- Needed: 12,000 a year, twelve in each small quadcopter.
- Job: hold the roof plate 20 mm above the deck.
- Datum: the deck's upper face. The roof's lower face is at 20 mm.
- Both plates are 1 mm thick with 3.2 mm holes. An M3 × 6 button-head screw enters from each side, on the same axis.
- The roof carries a 60 g battery and up to 85 g of camera. At 4 g that is 5.7 N over all twelve; crashes add knocks from any side.
- The roof comes off often for repairs, and the piece must be easy to hold while its screws turn.
- Outdoors, dry. Every gram counts.

Flight loads are only about 0.5 N each, so thread and seat set the size. Hexagon bar gives a grip for a spanner with no milling: the piece is sawn and turned from 6061-T6 at 4.5 mm across flats.

That leaves 0.75 mm of wall outside an M3 thread at the flats, and a rim 0.65 mm wide that bears on the plate round its 3.2 mm hole. A 4 mm bar would leave 0.5 and 0.4 mm, which is little for a screw that is often undone.

The screws pass 1 mm of plate and engage by 5 mm. Each end is threaded 6.5 mm deep, so they never bottom. The 2.5 mm core hole runs right through: one drilling serves both threads, and it saves weight. The piece comes to about 0.6 g. The length is the 20 mm that the plates ask for, with square ends.

CAD program (CadQuery, mm):

```python
"""Standoff."""

import math

import cadquery as cq

M3_CORE = 2.5
STANDOFF_L = 20.0
STANDOFF_AF = 4.5
STANDOFF_THREAD = 6.5

result = (
    cq.Workplane("XY")
    .polygon(6, STANDOFF_AF / math.cos(math.pi / 6))
    .extrude(STANDOFF_L)
    .faces(">Z")
    .workplane()
    .hole(M3_CORE)
    .faces("<Z")
    .workplane()
    .hole(3.0, STANDOFF_THREAD)
    .faces(">Z")
    .workplane()
    .hole(3.0, STANDOFF_THREAD)
)
```
